Along the sides of a transport vehicle, each wheel bay needs a removable cover that one fitter can take off to change a wheel. From the bay's middle and the floor, neighbouring panels begin 802 mm to either side, a rubber contact strip ends above at 606, and the cover lies against a 10 mm frame that is open below 598 over 740 mm each way, but for a tab 60 mm wide that hangs to 573 in the middle, and whose lower edge is at 190; the frame has M6 threads at 780 mm to either side, at heights of 205, 400 and 590, and one in the middle at 590. In the bays at the vehicle's ends, the strip's end cap reaches down to 596 from 790 mm outward, 6 mm off the frame. It carries only its own weight and knocks, hands touch its edges, and 18 are needed a year.

Weight and stiffness pull against each other here. In 3 mm S235 the cover weighs about 16 kg, which one person can hold. It is laser cut and folded on a brake, so it needs no tool of its own.

It measures 1596 x 424 mm, which leaves 4 mm to each neighbour and 2 mm to the contact strip. At the vehicle's ends the strip's cap laps 8 mm over one corner, 3 mm off the sheet, so there the cover is lowered by 10 mm before it comes off. The top edge has a screw in its middle, but the bottom edge is free for 1560 mm. A 25 mm lip folded inward stiffens it, and passes 7 mm below the frame.

The seven holes are 7 mm for M6 screws. With threads 1.56 m apart in a welded frame, the usual 6.6 would be tight. Four windows of 100 x 46 mm run along the top, clear of the middle screw. Outer edges and window rims are broken by 0.5 mm for the hands that lift it, on the back as on the front, and round the ends of the lip. A lifting hand closes round the sheet, so a break on the outer face alone would leave it a sharp corner behind.

CAD program (build123d, mm):

```python
"""Wheel cover. x runs along the vehicle from the bay's middle, y is the height above the floor, and z points outward from the frame's face."""

from build123d import *

SKIRT_Z = 180
EDGE_BREAK = 0.5  # ground on the cut edges that a hand meets
BAY = 1850
STATIONS = (-2 * BAY, 0, 2 * BAY)
PANEL_T, PANEL_TOP, PANEL_LIP, PANEL_GAP = 3, 604, 25, 2
COVER_HALF = 800
DOOR_U, HINGE_U, VENT_U = 1140, 2390, -2470
PANELS = {
    "Wheel cover": [(y - COVER_HALF, y + COVER_HALF) for y in STATIONS],
    "Latch panel": [(COVER_HALF, DOOR_U)],
    "Hinge panel": [(HINGE_U, STATIONS[2] - COVER_HALF)],
    "Battery panel": [(VENT_U, -COVER_HALF)],
    "Vent panel": [(STATIONS[0] + COVER_HALF, VENT_U)],
}
PANEL_SCREW_IN, PANEL_SCREW_Z = 20, (205, 400, 590)
PANEL_HOLE = 7  # ISO 273 coarse for M6: the screws of one panel stand up to 1.7 m apart
WINDOW_U, WINDOW_Z, WINDOW_W, WINDOW_H = (-550, -220, 220, 550), 570, 100, 46
CLEAR = {3: 3.2, 4: 4.5, 5: 5.5, 6: 6.6, 8: 9, 10: 11, 12: 13.5, 16: 17.5, 20: 22}
ORIGIN = [(0, 0)]


def around(centre, points):
    return [(centre[0] + x, centre[1] + y) for x, y in points]


def boss(d, z0, z1, at=ORIGIN, plane=Plane.XY, mode=Mode.ADD):
    """Cylinders from z0 to z1 above a plane."""
    with Locations(*[plane * Pos(x, y, (z0 + z1) / 2) for x, y in at]):
        Cylinder(d / 2, abs(z1 - z0), mode=mode)


def bore(d, z0, z1, at=ORIGIN, plane=Plane.XY):
    boss(d, z0, z1, at, plane, Mode.SUBTRACT)


def folded(line, t, radius, plane):
    """The section of a bent sheet whose metal lies to the left of a line."""
    path = [Vector(p) for p in line]
    ways = [(b - a).normalized() for a, b in zip(path, path[1:])]
    lefts = [Vector(-w.Y, w.X) for w in ways]
    shifts = [lefts[0], *((a + b) / (1 + a.dot(b)) for a, b in zip(lefts, lefts[1:])), lefts[-1]]
    back = [p + shift * t for p, shift in zip(path, shifts)]
    with BuildSketch(plane) as sketch:
        Polygon(*path, *reversed(back), align=None)
        for k in range(1, len(path) - 1):
            inner, outer = (back[k], path[k]) if ways[k - 1].cross(ways[k]).Z > 0 else (path[k], back[k])
            fillet(sketch.vertices().sort_by_distance(inner)[0], radius)
            fillet(sketch.vertices().sort_by_distance(outer)[0], radius + t)
    return sketch.sketch


def panel_screws(u0, u1):
    middle = [((u0 + u1) / 2, PANEL_SCREW_Z[-1])] if (u0, u1) in PANELS["Wheel cover"] else []
    return [(u, z) for u in (u0 + PANEL_SCREW_IN, u1 - PANEL_SCREW_IN) for z in PANEL_SCREW_Z] + middle


def with_broken_edges(folded_piece):
    """Both sides of the lip's edge, the top and both ends, round the bend too, and the four corners."""
    with BuildPart() as part:
        add(folded_piece)
        left, *_, right = part.faces().sort_by(Axis.X)
        lip, top = part.faces().sort_by(Axis.Z)[0], part.faces().sort_by(Axis.Y)[-1]
        chamfer([*left.edges(), *right.edges(), *lip.edges().filter_by(Axis.X), *top.edges().filter_by(Axis.X)], EDGE_BREAK)
    return part.part


def panel(u0, u1):
    """A side panel about its own middle, with a lip folded in along the bottom."""
    line = [(PANEL_TOP, PANEL_T), (SKIRT_Z, PANEL_T), (SKIRT_Z, PANEL_T - PANEL_LIP)]
    with BuildPart() as part:
        extrude(folded(line, PANEL_T, PANEL_T, Plane.YZ), (u1 - u0) / 2 - PANEL_GAP, both=True)
    return part.part


def screwed_panel(name, more=()):
    u0, u1 = PANELS[name][0]
    middle = (-(u0 + u1) / 2, 0)
    with BuildPart() as part:
        add(panel(u0, u1))
        bore(PANEL_HOLE, 0, PANEL_T, around(middle, panel_screws(u0, u1)))
        if more:
            bore(CLEAR[5], 0, PANEL_T, around(middle, more))
    return part.part


def folded_wheel_cover():
    with BuildPart() as part:
        add(screwed_panel("Wheel cover"))
        with BuildSketch():
            with Locations(*[(u, WINDOW_Z) for u in WINDOW_U]):
                RectangleRounded(WINDOW_W, WINDOW_H, 8)
        extrude(amount=PANEL_T, mode=Mode.SUBTRACT)
    return part.part


folded_panel = folded_wheel_cover()

with BuildPart() as part:
    add(with_broken_edges(folded_panel))
    if rims := [edge for face in part.faces() for wire in face.inner_wires() if len(wire.edges()) > 1 for edge in wire.edges()]:
        chamfer(rims, EDGE_BREAK)

result = part.part
```
